- Air-driven element over the last joint of a finger in a rehabilitation glove. It lengthens under pressure to curl the fingertip and shortens under suction.
- Datum: the start of its working length, on its centre line; y runs toward the fingertip, z away from the finger.
- At rest the centre line runs straight to y 7.5, then bends down through 65° at radius 23 mm. The finger is then straight.
- The cloth lies 10.5 mm under the centre line.
- At each end it seals on an 11.4 mm spigot, 4.7 mm long, whose last 1.2 mm reaches into the working length and carries an 11.6 mm barb, with a 0.35 mm high bead centred 1.9 mm outside the working length. A clamp ring, 12.6 mm bore and 1 mm thick, sits between bead and working length.
- Guides up to 9 mm across reach inside.
- Pressure −45 to +85 kPa. The joint lies at y 3, 18.5 mm below the centre line, and bends 90°.
- 175,000 strokes; 100,000 pieces a year.

The joint's bend asks for 18.5 × π/2 = 29 mm of extra length, at little force. That calls for deep, thin folds in a soft material: TPE, 18 mm over the crests and 12.4 mm at the roots.

It is moulded in the arch it has at rest. A straight one would have to be forced into the arch, and would lever on the fingertip whenever the air is off. Three folds fill the straight 7.5 mm, and seven fan out round the 65°. The wall is 0.65 mm on top and underneath and 0.6 mm at the sides.

Each crest and root is a true round: outside, 0.85 mm radius at the crests and 0.3 mm at the roots; inside, 0.2 mm and 0.95 mm. Four flats in place of each round would leave corners of up to 44°, where cracks can start, and would thin the wall at the flats to 0.6 mm underneath too.

I injection-mould it on a curved core, which sets the wall inside and out. The core's crests are about 16.7 mm across and must leave through an 11.2 mm neck, a stretch of one half, which the TPE takes.

The necks are 0.8 mm thick and repeat the spigot's bead. Between spigot and ring there is 0.6 mm, so the wall is squeezed by a quarter. The ring is shut in between the bead and the first fold.

Life over 175,000 strokes is to be tested.

The part in CadQuery (millimetres):

```python
"""Tip bellows."""

import math
import cadquery as cq

CHAIN_HEIGHT = 10.5
CREST_D = 18
ROOT_D = 12.4
CREST_R = 0.85
ROOT_R = 0.3
NECK_D, NECK, NECK_WALL = 12.8, 3.5, 0.8  # the core sizes the bore that seals, and leaves no parting line in it
TIP_LEAD, TIP_ANGLE, TIP_RADIUS = 7.5, 65, 23  # the last bellows runs straight, then arches over the end of the straight finger
LEAD_FOLDS, ARCH_FOLDS, ARCH_WALL = 3, 7, 0.65  # its wall is 0.6 at the sides of the arch
BEAD = [(0, -2.7), (0.35, -1.9), (0, -1.1)]  # (rise, y from the first fold): a ring is shut in between this bead of the neck and the fold


def point(frame, *at):
    return cq.Vector((frame * cq.Location(at)).toTuple()[0])


def sin(angle):
    return math.sin(math.radians(angle))


def cos(angle):
    return math.cos(math.radians(angle))


TIP_CLOTH_R = TIP_RADIUS - CHAIN_HEIGHT


def round_tip(angle, radius=TIP_CLOTH_R):
    """From the tip bellows' first fold to a place so far round the fingertip, on the cloth or at another radius."""
    return cq.Location((0, TIP_LEAD, -radius)) * cq.Location((0, 0, 0), (1, 0, 0), -angle) * cq.Location((0, 0, radius))


def folds(stations, inset, past, side=1):
    """A bellows' outside, or inset its inside, along its top, or with side = -1 its underside, as the (radius, y) points of each round bead, crest and root;
    straight lines join them. stations: the frames on its axis at each root and crest in turn; past: how far it runs on beyond the necks."""
    neck = NECK_D / 2 - (NECK_WALL if inset else 0)

    def seen(frame, radius, y=0):
        at = point(frame, 0, y, side * radius)
        return cq.Vector(side * at.z, at.y)

    reach = [neck + inset + ROOT_R, *[CREST_D / 2 - CREST_R if k % 2 else ROOT_D / 2 + ROOT_R for k in range(1, len(stations) - 1)], neck + inset + ROOT_R]
    centres = [seen(frame, radius) for frame, radius in zip(stations, reach)]
    slope = lambda a, b: math.degrees(math.atan2(b.x - a.x, b.y - a.y))
    flanks = [slope(a, b) + (-1) ** k * math.degrees(math.asin((ROOT_R + CREST_R) / (b - a).Length)) for k, (a, b) in enumerate(zip(centres, centres[1:]))]
    slopes = [0, *flanks, slope(seen(stations[-1], 0), seen(stations[-1], 0, 1))]
    rounds = [[centre + cq.Vector(cos(a), -sin(a)) * (CREST_R - inset if k % 2 else -ROOT_R - inset) for a in (start + (end - start) * step / 8 for step in range(9))]
              for k, (centre, start, end) in enumerate(zip(centres, slopes, slopes[1:]))]
    sleeve = lambda frame, out: [[seen(frame, neck, out * (NECK + past))], [seen(frame, neck + rise, -out * y) for rise, y in BEAD]]
    runs = [*sleeve(stations[0], -1), *rounds, *[run[::-1] for run in sleeve(stations[-1], 1)[::-1]]]
    return [[(p.x, p.y) for p in run] for run in runs]


def spaced(length, count):
    return [cq.Location((0, k * length / count / 2, 0)) for k in range(2 * count + 1)]


def rim(a, b):
    """The circle that spans from a point of the top to one of the underside."""
    across = b - a
    plane = cq.Plane(origin=(a + b) * 0.5, xDir=across, normal=across.cross(cq.Vector(1, 0, 0)))
    return cq.Edge.makeCircle(across.Length / 2).moved(cq.Location(plane))


def arched_body(inside=False, past=0):
    """Folds that fan out round the arch: circles that span from its top to its underside, so that the wall is even on both.
    One smooth surface runs through the circles of each crest or root; straight ones join them and form the beads."""
    stations = spaced(TIP_LEAD, LEAD_FOLDS) + [round_tip(TIP_ANGLE * k / ARCH_FOLDS / 2, TIP_RADIUS) for k in range(1, 2 * ARCH_FOLDS + 1)]
    top, under = ([[cq.Vector(0, y, side * radius) for radius, y in run] for run in folds(stations, ARCH_WALL if inside else 0, past, side)] for side in (1, -1))
    rims = [[rim(a, b) for a, b in zip(*run)] for run in zip(top, under)]
    wire = lambda edge: cq.Wire.assembleEdges([edge])
    rounds = [face for run in rims[2:-2] for face in cq.Solid.makeLoft([wire(edge) for edge in run]).Faces() if face.geomType() == "BSPLINE"]
    joined = [*[(a[-1], b[0]) for a, b in zip(rims, rims[1:])], *[pair for bead in (rims[1], rims[-2]) for pair in zip(bead, bead[1:])]]
    ends = [cq.Face.makeFromWires(wire(edge)) for edge in (rims[0][0], rims[-1][-1])]
    return cq.Solid.makeSolid(cq.Shell.makeShell([ends[0], *rounds, *[cq.Face.makeRuledSurface(a, b) for a, b in joined], ends[1]]))


outside = arched_body()
inside = arched_body(inside=True, past=1)

result = cq.Workplane(obj=outside).cut(cq.Workplane(obj=inside))
```
